In the clean-air circuit of a disk store, a pleated filter of 42 x 102 x 15 mm sits in a recess of the same outline in an upright aluminium plate, its front flush with the plate's face, and something has to hold it there against a foam gasket that is squeezed from 3 to 2 mm behind it. Air leaves forward through the pleats, which fill the middle 34 x 85 mm. From the filter's centre, the plate has M4 threads at 38 mm left and 48 down, and at 30 left and 44 up; a technician changes the filter from the front. An M5 thread for the store's front cover, at 46 left and 62 up, must stay free, and so must two sunk M10 screws at 39 right, one 47 down and one 1 up, with heads 22.4 mm across. The yearly need is 100.

What presses the filter home must also leave its pleats open, so the part is a flat frame. Its window is 38 x 98 mm: a lip of 2 mm reaches in over the recess on every side, and the pleats stay free.

Both threads are to the left. The frame is therefore 28 mm wide beyond the recess on that side and only 6 mm on the right, where it ends 0.8 mm short of the M10 heads and its own stiffness has to hold the gasket's push. That is why it is 3 mm thick: sheet of 1.5 mm would bend eight times as far. The filter's flush front lets the frame lie flat on the plate, which sets the gasket's squeeze without adjustment.

It is laser-cut from 5052 sheet in one pass with its two 4.5 mm holes, and needs no fold or tool. Its upper left corner is cut aslant, because a square one would cover the front cover's thread; the slanted edge passes 11.6 mm from that thread's centre.

The part in build123d (millimetres):

```python
"""Filter frame."""

from build123d import *

FILTER_SIZE = (42, 102, 15)
FILTER_FRAME = [(-49, -59, 3), (27, -59, 3), (27, 63, 3), (-31, 63, 3), (-49, 38, 3)]
FILTER_SCREWS, FILTER_FRAME_T, FILTER_LIP = ((-38, -48), (-30, 44)), 3, 2
CLEAR = {2: 2.4, 3: 3.4, 4: 4.5, 5: 5.5, 6: 6.6, 8: 9, 10: 11, 12: 13.5}
DOWN = (Align.CENTER, Align.CENTER, Align.MAX)


def rounded(corners):
    """A face from corners (x, y, radius)."""
    with BuildSketch() as sketch:
        with BuildLine():
            Polyline(*(c[:2] for c in corners), close=True)
        make_face()
        for x, y, radius in corners:
            if radius:
                fillet(sketch.vertices().sort_by_distance((x, y, 0))[0], radius)
    return sketch.sketch if sketch.face().normal_at().Z > 0 else Sketch([-sketch.face()])


def holes(points, diameter, top, depth, on=Plane.XY):
    with Locations(on), Locations(*((x, y, top) for x, y in points)):
        Cylinder(diameter / 2, depth, align=DOWN, mode=Mode.SUBTRACT)


def window(size, at=(0, 0), radius=8):
    with BuildSketch() as sketch:
        with Locations(at):
            RectangleRounded(*size[:2], radius)
    return sketch.sketch


with BuildPart() as part:
    extrude(rounded(FILTER_FRAME), FILTER_FRAME_T)
    extrude(window([v - 2 * FILTER_LIP for v in FILTER_SIZE], radius=6), FILTER_FRAME_T, mode=Mode.SUBTRACT)
    holes(FILTER_SCREWS, CLEAR[4], FILTER_FRAME_T, FILTER_FRAME_T)

result = part.part
```
